- Lower body of a small drone: shelters the electronics, and carries the camera gimbal.
- Datum: fuselage centre; z = 0 at the seam with the top cover.
- Cross beams: underside at z -3.5, with M2.5 screws coming down at x ±100.5, y ±21. Deck: underside at z -5.7, screws at x -33, y ±18.
- Gimbal carrier, from below: plate 73.4 × 37.4 centred at x 0.5, top at z -26.5, with lobes of radius 6.8 at x -19 and 29, y ±20. Its ears, 22 wide and 2.6 thick, take M3 screws at x -44 and 51.
- Above the carrier's lobes: the gimbal's dampers, 8.5 across, with pins up to z -20.2. Centred at x 5: under the carrier's plate, the pan motor's cup, 38.8 across, up to z -30; above the plate, the gimbal's board, 58 × 31, at z -20.5 to -18.9, which goes in with the carrier. Pins, cup and board can rise 2 more.
- Arm plugs, 9.6 × 4.6, come out at x ±86, z -11.2; each cable clip has a 2.2 thread-forming screw at z -19.
- Separate end pieces close the front and rear, from joints at x ±105.5 that slant in below z -22 to x ±87 at the floor, z -35.
- Load: gimbal of 350 g, about 20 N in a landing.
- Light rain; low mass.
- 100 a year.

The frame above carries the arms, so this body needs only to hold its shape and the 20 N of the gimbal. Sintered PA12 with a 1.2 mm wall does that. At 100 a year a mould wouldn't pay, and printing forms the lugs and pockets in one piece. It is painted.

The section is 55 mm wide and 35 mm deep, with rounded bilges. At the height of the carrier's plate the bilge is only 21 mm from the centre line, while the lobes reach 27 mm. Four bulges therefore swell the skin round them. The carrier's ears lie in recesses and end flush with the belly.

Solid lugs take melted-in inserts under the beams and the deck and above the ears, since screws in bare nylon wear when they are undone often. Pads round the plug openings give the clips a flat face. The upper edge is notched for the cross beams, and a 4 mm hole in the floor drains the rear.

CAD program (build123d, mm):

```python
"""Hull."""

import math
from build123d import *

CUT, KEEP = Mode.SUBTRACT, Mode.INTERSECT
SIDES = (1, -1)
HULL_WALL = 1.2
PILOT = 1.7
CLEAR_M25 = 2.9
CLEAR_M3 = 3.4
BOSS = 5.5
SEAM_HEIGHT = 173
END_X = 100  # centres of the round ends
HULL_HALF, HULL_Z, BILGE_Z, FLOOR_HALF = 27.5, -35, -9, 8
SPLIT_X, SPLIT_Z, SPLIT_FOOT = 105.5, -22, 87  # joint between the hull and its black ends
NOTCH_X = 95  # hull and cover give way to the hinge beams from here
TIE_X = 100.5
TIE_Y = 21
LUG_X, LUG_Y, LUG_Z = -33, 18, -13  # hull screws in the deck
CLIP_X = 86
CLIP_Y = 27.6
CLIP_SCREW_Z = -19
DRAIN_X = -54
DECK_Z = -5.7
BEAM_Z = -3.5
ESC_SIZE = (53, 20, 1.2)
HEAT_PAD_SIZE = (16, 14, 2)
ESC_Z = DECK_Z - HEAT_PAD_SIZE[2] - ESC_SIZE[2]
ARM_PLUG_SIZE = (9.6, 4.6)
ARM_PLUG_Z = ESC_Z - ARM_PLUG_SIZE[1] / 2
PAN_X, PAN_HEIGHT = 5, 131
DAMPERS = (48, 40)
DAMPER_H = 10
DAMPER_LIP_D = 8.5
PLATE = 1.5
BAY_X, BAY_HALF, LOBE_R, EAR_HALF, EAR_T, CARRIER_SCREW_X = (-41.5, 32.5), 19, 6.8, 11, 2.6, (-49, 46)  # from the pan axis
BULGE_R = 9.5
MOUNT_H = 4


def corners(length, width):
    return [(a * length / 2, b * width / 2) for a in SIDES for b in SIDES]


DAMPER_PLACES = [(PAN_X + x, y) for x, y in corners(*DAMPERS)]
CARRIER_Z = MOUNT_H + DAMPER_H  # above the seam of the gimbal's base
PAN_Z = PAN_HEIGHT - SEAM_HEIGHT
CARRIER_SCREWS = [(PAN_X + x, 0) for x in CARRIER_SCREW_X]


def block(xs, ys, zs, mode=Mode.ADD):
    with Locations((min(xs), min(ys), min(zs))):
        Box(abs(xs[1] - xs[0]), abs(ys[1] - ys[0]), abs(zs[1] - zs[0]), align=Align.MIN, mode=mode)


def rod(d, start, end, mode=Mode.ADD):
    way = Vector(end) - Vector(start)
    with Locations(Plane(start, z_dir=way)):
        Cylinder(d / 2, way.length, align=(Align.CENTER, Align.CENTER, Align.MIN), mode=mode)


def posts(d, places, z0, z1, mode=Mode.ADD):
    with Locations(*[(x, y, (z0 + z1) / 2) for x, y in places]):
        Cylinder(d / 2, abs(z1 - z0), mode=mode)


def figure(points, plane=Plane.XY):
    """A polygon; a third number rounds that corner."""
    with BuildSketch(plane) as sketch:
        Polygon(*[p[:2] for p in points], align=None)
        for x, y, radius in (p for p in points if len(p) > 2 and p[2]):
            fillet(sketch.vertices().sort_by_distance((x, y, 0))[0], radius)
    return sketch.sketch


def turn(profile, mode=Mode.ADD, at=Location()):
    """Revolves an outline of radii and heights about the z axis of a place."""
    frame = Plane(at)
    revolve(figure(profile, Plane(frame.origin, frame.x_dir, -frame.y_dir)), Axis(frame.origin, frame.z_dir), mode=mode)


def across(y):
    """The x-z plane at y; it faces -y."""
    return Plane.XZ.offset(-y)


def tub(inset, top):
    """The hull's body with both round ends."""
    half, floor = HULL_HALF - inset, HULL_Z + inset
    with BuildPart() as part:
        with BuildSketch(Plane.YZ.offset(END_X)) as section:
            with Locations((FLOOR_HALF, BILGE_Z)):
                Ellipse(half - FLOOR_HALF, BILGE_Z - floor)
            Polygon((FLOOR_HALF, floor), (half, floor), (half, BILGE_Z), (FLOOR_HALF, BILGE_Z), align=None, mode=KEEP)
            Polygon((0, floor), (FLOOR_HALF, floor), (FLOOR_HALF, BILGE_Z), (half, BILGE_Z), (half, top), (0, top), align=None)
        extrude(section.sketch, 2 * END_X, dir=(-1, 0, 0))
        revolve(section.sketch, Axis((END_X, 0, 0), (0, 0, -1)), 180)
        add(part.part.rotate(Axis.Z, 180))
    return part.part


def end_zone(gap):
    """All that lies beyond the slanted joint at the hull's front."""
    run = SPLIT_X - SPLIT_FOOT
    low = 2 * HULL_Z - SPLIT_Z
    with BuildPart() as part:
        extrude(figure([(SPLIT_FOOT - run + gap, low), (140, low), (140, 30), (SPLIT_X + gap, 30), (SPLIT_X + gap, SPLIT_Z)], Plane.XZ), 40, both=True)
    return part.part


def clip_outline(x, y):
    return figure([(x - 2.9, -23, 2.8), (x + 2.9, -23, 2.8), (x + 5.2, -14, 6), (x + 5.2, -6, 1.5), (x - 5.2, -6, 1.5), (x - 5.2, -14, 6)], across(y))


def ear_span(k, gap=0.0):
    """From the rear (0) or the front (1) edge of the gimbal's bay to beyond the carrier's screw."""
    return PAN_X + BAY_X[k], PAN_X + CARRIER_SCREW_X[k] + math.copysign(5.5 + gap, BAY_X[k])


def carrier_outline(gap):
    """The carrier's plate, or with a gap the bay that it closes, about the pan axis."""
    with BuildSketch() as sketch:
        with Locations((sum(BAY_X) / 2, 0)):
            RectangleRounded(BAY_X[1] - BAY_X[0] - 0.6 + 2 * gap, 2 * (BAY_HALF - 0.3 + gap), 2 + gap)
        with Locations(*corners(*DAMPERS)):
            Circle(LOBE_R + gap)
    return sketch.sketch


def hull_room():
    """The hull's inside, less its lugs and bosses"""
    with BuildPart() as part:
        add(tub(HULL_WALL, 5))
        for k in (0, 1):
            block(ear_span(k, 1.5), (-EAR_HALF - 1.5, EAR_HALF + 1.5), (HULL_Z, HULL_Z + EAR_T + HULL_WALL), CUT)
        posts(8, CARRIER_SCREWS, HULL_Z, HULL_Z + EAR_T + 4.6, CUT)
        for s in SIDES:
            block((LUG_X - 3.8, LUG_X + 3.8), (s * (LUG_Y - 3.8), s * HULL_HALF), (LUG_Z, DECK_Z), CUT)
            for a in SIDES:
                block((a * (TIE_X - 4), a * (SPLIT_X + 1)), (s * (TIE_Y - 4), s * HULL_HALF), (LUG_Z, BEAM_Z), CUT)
                rod(BOSS, (a * CLIP_X, s * 21.3, CLIP_SCREW_Z), (a * CLIP_X, s * HULL_HALF, CLIP_SCREW_Z), CUT)
    return part.part


foot = HULL_Z - 0.5
with BuildPart() as web:
    block((PAN_X - DAMPERS[0] / 2, PAN_X + DAMPERS[0] / 2), (-25, 25), (foot, -21))
    rod(40, (PAN_X, -30, -8.5), (PAN_X, 30, -8.5), CUT)
with BuildPart() as part:
    add(tub(0, 0))
    add(web.part)
    for x, y in DAMPER_PLACES:
        turn([(0, foot), (BULGE_R, foot), (BULGE_R, -28, 30), (6.9, -7), (0, -7)], at=Pos(x, y))
    for a in SIDES:
        for s in SIDES:
            extrude(clip_outline(a * CLIP_X, s * CLIP_Y), 5, dir=(0, -s, 0))
    add(hull_room(), mode=CUT)
    add([end_zone(0), end_zone(0).rotate(Axis.Z, 180)], mode=CUT)
    # The gimbal's bay: its board passes the opening, the dampers stand in the bulges, and the carrier's ears lie flush in the belly
    seat = PAN_Z + CARRIER_Z + PLATE
    extrude(Pos(PAN_X, 0, foot) * carrier_outline(0.3), seat - foot, dir=(0, 0, 1), mode=CUT)
    posts(DAMPER_LIP_D + 1.5, DAMPER_PLACES, seat, seat + 9, CUT)
    turn([(0, foot), (21.6, foot), (21.6, -31.4), (BAY_HALF - 0.2, -28.6), (0, -28.6)], CUT, Pos(PAN_X, 0))
    for k in (0, 1):
        block(ear_span(k, 0.3), (-EAR_HALF - 0.3, EAR_HALF + 0.3), (foot, HULL_Z + EAR_T), CUT)
    posts(4, CARRIER_SCREWS, HULL_Z, HULL_Z + EAR_T + 4, CUT)
    posts(CLEAR_M3, CARRIER_SCREWS, HULL_Z, BILGE_Z, CUT)
    posts(4, [(DRAIN_X, 0)], HULL_Z, HULL_Z + 2, CUT)
    for places, top in ((corners(2 * TIE_X, 2 * TIE_Y), BEAM_Z), ([(LUG_X, s * LUG_Y) for s in SIDES], DECK_Z)):
        posts(3.5, places, top - 5, top, CUT)
        posts(CLEAR_M25, places, LUG_Z, top, CUT)
    for a in SIDES:
        block((a * NOTCH_X, a * 110), (-30, 30), (BEAM_Z, 1), CUT)
        for s in SIDES:
            with BuildSketch(across(s * CLIP_Y)):
                with Locations((a * CLIP_X, ARM_PLUG_Z)):
                    RectangleRounded(ARM_PLUG_SIZE[0] + 0.6, ARM_PLUG_SIZE[1] + 0.6, 2)
            extrude(amount=3, both=True, mode=CUT)
            rod(PILOT, (a * CLIP_X, s * 21, CLIP_SCREW_Z), (a * CLIP_X, s * CLIP_Y, CLIP_SCREW_Z), CUT)

result = part.part
```
